The base plate of a robot's gripper holds the suction cups and spreads vacuum to them from one ejector. Datum: centre of its upper face, y lengthwise.

- 40 cups below, with G1/8 threads 7.5 mm long, at x = ±62, ±186 and y = ±47, ±141, ±235, ±329, ±535.
- A flat lid closes the top. The ejector stands on it with its port at (0, 235) and four M6 screws at (±40, 188) and (±40, 282).
- Side rails at x = ±250 carry the plate by M8 screws at y = ±94, ±282, ±480, 10 mm down.
- Two air cylinders, 1,060 N each, stand on the lid with M8 screws at (180 and 230, 168 and 198) and the same points with both signs reversed.
- The cups pull 1,680 N together.
- Low weight counts. 500 a year.

Forty separate hoses would be slow to fit and would leak, so the vacuum runs in the plate itself. One channel goes down the middle and one across each of the ten rows, all 16 mm wide and 8 mm deep. The ejector's port sits where the channel of row 235 crosses the middle one.

The plate is 20 mm thick. That leaves 12 mm under the channels for the cups' threads and enough edge for the rails' M8 threads. It measures 500 × 1,180 mm. Four windows of 160 × 60 mm, where there are no cups, save 2 kg.

A groove 4 mm wide and 2.4 mm deep follows the channels, 13 mm from their middles, for a 3 mm sealing cord. The lid's 48 M6 threads lie outside it.

6061 is light and mills fast. The blank is laser-cut, then the channels and groove are milled.

The model, in FreeCAD:

```python
"""Suction plate. The origin is the centre of its lower face; the upper face, the brief's datum, lies at z = 20."""

import math
import FreeCAD as App
import Part
from FreeCAD import Vector

PITCH = {4: 0.7, 5: 0.8, 6: 1, 8: 1.25, 10: 1.5, 12: 1.75, 16: 2, 20: 2.5}
THREAD, RUN_OUT = {5: 12, 6: 14, 8: 20, 10: 23, 12: 27, 16: 30, 20: 30}, 2  # depth of a blind thread; its hole is so many pitches deeper
GROOVE = (4, 2.4)
SUCTION_PLATE, SUCTION_Z, CHANNEL = (500, 1180, 20), -210, (16, 8)
CUP_COLUMNS, CUP_ROWS = (-186, -62, 62, 186), (-535, *range(-329, 330, 94), 535)
CUP_THREAD = (9.73, 0.907)  # G1/8
PLATE_WINDOWS, PLATE_WINDOW = [(x, y) for x in (-115, 115) for y in (-432, 432)], (160, 60)
LID_THICK = 4
CORD_LINE = (13, 12)
LID_SCREWS = [(x, way * y) for x in (-165, -55, 55, 165) for y in (0, 94, 188, 282, 376, 490, 570) for way in (1, -1)[:1 + (y > 0)]
    if abs(x) > 55 or way * y not in (188, 282)]  # between the channels; the ejector's screws take the place of four
RAIL_SCREWS = (-480, -282, -94, 94, 282, 480)
HOOK_PIVOT = (590, -120)
HOOK_SWING = 65
HOOK_LEVER = 79
CYLINDER_LENGTH = 322
CYLINDER_ACROSS = 205
CYLINDER_FOOT, FOOT_SCREWS = (45, 12, 9), [(x, z) for x in (-33, -3) for z in (-25, 25)]  # height of its pivot, of its base, and under the screws' heads


def polar(radius, angle):
    return radius * math.cos(math.radians(angle)), radius * math.sin(math.radians(angle))


def tapped(size, mouth, way, depth=None):
    """A thread from its mouth into the piece, and its drilled hole."""
    depth = depth or THREAD[size]
    thread = Part.makeCylinder(size / 2, depth, mouth, way)
    drilled = Part.makeCylinder((size - PITCH[size]) / 2, RUN_OUT * PITCH[size], mouth + way * depth, way)
    return thread.fuse(drilled)


LID_Z = SUCTION_Z + SUCTION_PLATE[2]
EJECTOR_AT = (0, 235)
EJECTOR_SCREWS = [(EJECTOR_AT[0] + x, EJECTOR_AT[1] + y) for x in (-40, 40) for y in (-47, 47)]
OPEN_PIN = Vector(*HOOK_PIVOT, 0) + Vector(*polar(HOOK_LEVER, 90 + HOOK_SWING), 0)
CYLINDER_SLOPE = math.degrees(math.asin((OPEN_PIN.y - LID_Z - LID_THICK - CYLINDER_FOOT[0]) / CYLINDER_LENGTH))
FOOT_PLACE = OPEN_PIN.x - polar(CYLINDER_LENGTH, CYLINDER_SLOPE)[0]  # along the plate
FOOT_HOLES, FOOT_THREAD = [(way * (CYLINDER_ACROSS + z), way * (FOOT_PLACE + x)) for way in (1, -1) for x, z in FOOT_SCREWS], (8, 14)


def line(x1, y1, x2, y2):
    return Part.LineSegment(Vector(x1, y1, 0), Vector(x2, y2, 0)).toShape()


def arc(x1, y1, x2, y2, x3, y3):
    return Part.Arc(Vector(x1, y1, 0), Vector(x2, y2, 0), Vector(x3, y3, 0)).toShape()


def channels():
    """One vacuum channel down the middle, and one across each row of cups."""
    width, depth = CHANNEL
    r, left, right = width / 2, CUP_COLUMNS[0], CUP_COLUMNS[-1]
    middle = Part.makeBox(width, CUP_ROWS[-1] - CUP_ROWS[0], depth, Vector(-r, CUP_ROWS[0], 0))
    across = []
    for y in CUP_ROWS:
        slot = Part.Wire([
            line(left, y - r, right, y - r),
            arc(right, y - r, right + r, y, right, y + r),
            line(right, y + r, left, y + r),
            arc(left, y + r, left - r, y, left, y - r),
        ])
        across.append(Part.Face(slot).extrude(Vector(0, 0, depth)))
    return middle.multiFuse(across).removeSplitter()


def cord_line(outward=0):
    """Round all the channels."""
    distance, bend = CORD_LINE[0] + outward, CORD_LINE[1] - outward
    end = CUP_COLUMNS[-1]
    inset = bend * (1 - math.sqrt(0.5))
    half = []
    for y, following in zip(CUP_ROWS, CUP_ROWS[1:]):
        low, high = y + distance, following - distance
        half += [
            arc(end, y - distance, end + distance, y, end, low),
            line(end, low, distance + bend, low),
            arc(distance + bend, low, distance + inset, low + inset, distance, low + bend),
            line(distance, low + bend, distance, high - bend),
            arc(distance, high - bend, distance + inset, high - inset, distance + bend, high),
            line(distance + bend, high, end, high),
        ]
    top = CUP_ROWS[-1]
    half += [
        arc(end, top - distance, end + distance, top, end, top + distance),
        line(end, top + distance, -end, top + distance),
    ]
    other_half = [edge.rotated(Vector(0, 0, 0), Vector(0, 0, 1), 180) for edge in half]
    return Part.Face(Part.Wire(half + other_half))


thick = SUCTION_PLATE[2]
suction = Part.makeBox(*SUCTION_PLATE, Vector(-SUCTION_PLATE[0] / 2, -SUCTION_PLATE[1] / 2, 0))

windows = []
for x, y in PLATE_WINDOWS:
    window = Part.makeBox(*PLATE_WINDOW, thick, Vector(x - PLATE_WINDOW[0] / 2, y - PLATE_WINDOW[1] / 2, 0))
    windows.append(window.makeFillet(12, [e for e in window.Edges if e.BoundBox.ZLength > thick / 2]))
suction = suction.cut(windows)

suction = suction.cut(channels().translated(Vector(0, 0, thick - CHANNEL[1])))

outer = cord_line(GROOVE[0] / 2).extrude(Vector(0, 0, GROOVE[1]))
inner = cord_line(-GROOVE[0] / 2).extrude(Vector(0, 0, GROOVE[1]))
suction = suction.cut(outer.cut(inner).translated(Vector(0, 0, thick - GROOVE[1])))

suction = suction.cut([Part.makeCylinder(CUP_THREAD[0] / 2, thick, Vector(x, y, 0)) for x in CUP_COLUMNS for y in CUP_ROWS])

down = Vector(0, 0, -1)
holes = [tapped(6, Vector(x, y, thick), down) for x, y in LID_SCREWS + EJECTOR_SCREWS]
holes += [tapped(FOOT_THREAD[0], Vector(x, y, thick), down, FOOT_THREAD[1]) for x, y in FOOT_HOLES]
holes += [tapped(8, Vector(way * SUCTION_PLATE[0] / 2, y, thick / 2), Vector(-way, 0, 0)) for way in (-1, 1) for y in RAIL_SCREWS]
suction = suction.cut(holes)

result = suction.removeSplitter()
Part.show(result)
```
